- Cross shaft that turns a worm wheel's torque into the swing of two camera links, one at each end.
- Datum: middle of the worm wheel.
- Wheel: bore 14, hub 22 long, 5 mm keyway; it is held in the housing while the shaft is pushed through from one side.
- Both sides: bearing bore 12 at 33 to 38 mm, lip seal for a 12 mm shaft at 38 to 45 mm. The housing's narrowest bore is 19 mm.
- Links: 5 mm thick, 9 mm square holes, inner faces at 55.8 mm. Each is kept on by an M5 screw and a large washer.
- Torque: 40 N m in all, shared by the links; slow, part-turn motion.
- Outer ends lie in sewage. 150 a year.

The squares are the weakest place. At 20 N m each, an 8.97 mm square with an M5 thread in it sees about 140 MPa in shear, and some 285 if one link jams and takes everything. So I buy 420 stainless ready tempered, turn it, and harden and grind the tracks under the seal lips.

The shaft has to go in from one side. One half is therefore plain 12 mm up to the 14 mm wheel seat; the other has a 16 mm collar from 11 to 33 mm, which stops both wheel and bearing and passes the 19 mm bore. A loose spacer fills the same gap on the plain side.

The keyway runs past both ends of the hub, so a square-ended key bears on all 22 mm. At 40 N m that is 5.7 kN on 22 x 2 mm of hub, 130 MPa. The ends stop 0.3 mm inside the links' outer faces, so the washers clamp the links.

The model, in build123d:

```python
"""Lift shaft."""

from functools import cache
from build123d import *

PITCH = {1.6: 0.35, 2: 0.4, 2.5: 0.45, 3: 0.5, 4: 0.7, 5: 0.8, 6: 1, 8: 1.25}
SLIP = 0.03
END_FLOAT = 0.2
HULL_W = 90
SIDE = HULL_W / 2
LINK_T = 5
LINK_X = 55.8
LIFT_SQUARE, LIFT_SHAFT_D, LIFT_BEARING, LIFT_SEAL = 9, 12, (12, 21, 5), (12, 22, 7)  # 6801
LIFT_SEAT = SIDE - LIFT_SEAL[2] - LIFT_BEARING[2]
WHEEL_BORE = 14
WHEEL_HUB = 22
WHEEL_KEY = 5
LIFT_COLLAR_D = 16
LIFT_SHOULDER_D = 14.5
X, Y, Z = Vector(1, 0, 0), Vector(0, 1, 0), Vector(0, 0, 1)


def facing(at, way, x=None):
    """The place at a point whose z axis points along way."""
    return Location(Plane(origin=at, z_dir=way, x_dir=x or (Y if abs(Vector(way).X) > 0.9 else X)))


def lathe_section(*points):
    """Half section through (diameter, z) points; a third number rounds that corner."""
    with BuildSketch(Plane.XZ) as section:
        Polygon(*[(p[0] / 2, p[1]) for p in points], align=None)
        for d, z, radius in (p for p in points if len(p) == 3):
            fillet(section.vertices().sort_by_distance((d / 2, z, 0))[0], radius)
    return section.sketch


def cut_round(*points):
    """Cuts a stepped hole through (diameter, depth) points at each current location."""
    tool = Solid.revolve(Face(Wire.make_polygon([(d / 2, 0, -z) for d, z in [(0, points[0][1]), *points, (0, points[-1][1])][: None if points[-1][0] else -1]])), 360, Axis.Z)
    add(tool, mode=Mode.SUBTRACT)


def tapped(m, depth):
    """A blind thread, its tapping drill two pitches deeper, and the drill's point."""
    core, end = round(m - PITCH[m], 2), depth + 2 * PITCH[m]
    cut_round((m, 0), (m, depth), (core, depth), (core, end), (0, end + 0.182 * core))


def keyway(shaft, width, length):
    """Cuts a shaft's keyway to DIN 6885 at each current location on its axis."""
    with BuildPart() as tool:
        with BuildSketch(Plane.YZ.offset(shaft / 2 - key_depth(width))):
            SlotOverall(length, width, rotation=90)
        extrude(amount=width)
    add(tool.part, mode=Mode.SUBTRACT)


def key_depth(width):
    return {3: 1.8, 4: 2.5, 5: 3, 6: 3.5}[width]


@cache
def make_lift_shaft():
    end = LINK_X + LINK_T - 0.3
    with BuildPart() as shaft:
        tip = [(LIFT_SHAFT_D, end - 1), (LIFT_SHAFT_D - 1.5, end), (0, end)]
        wheel_seat = [(LIFT_SHAFT_D, END_FLOAT - WHEEL_HUB / 2), (WHEEL_BORE, 1 + END_FLOAT - WHEEL_HUB / 2), (WHEEL_BORE, WHEEL_HUB / 2)]
        collar = [(LIFT_COLLAR_D, WHEEL_HUB / 2), (LIFT_COLLAR_D, LIFT_SEAT - 1), (LIFT_SHOULDER_D, LIFT_SEAT)]
        revolve(lathe_section(*[(d, -z) for d, z in tip[::-1]], *wheel_seat, *collar, (LIFT_SHAFT_D, LIFT_SEAT), *tip), Axis.Z)
        keyway(WHEEL_BORE, WHEEL_KEY, WHEEL_HUB + WHEEL_KEY)  # a square-ended key bears over the hub's whole length
        for s in (1, -1):
            with BuildSketch(Plane.XY.offset(s * LINK_X)):
                Circle(LIFT_SHAFT_D)
                Rectangle(LIFT_SQUARE - SLIP, LIFT_SQUARE - SLIP, mode=Mode.SUBTRACT)
            extrude(amount=s * LINK_T, mode=Mode.SUBTRACT)
            with Locations(facing((0, 0, s * end), s * Z)):
                tapped(5, 10)
    return shaft.part


result = make_lift_shaft()
```
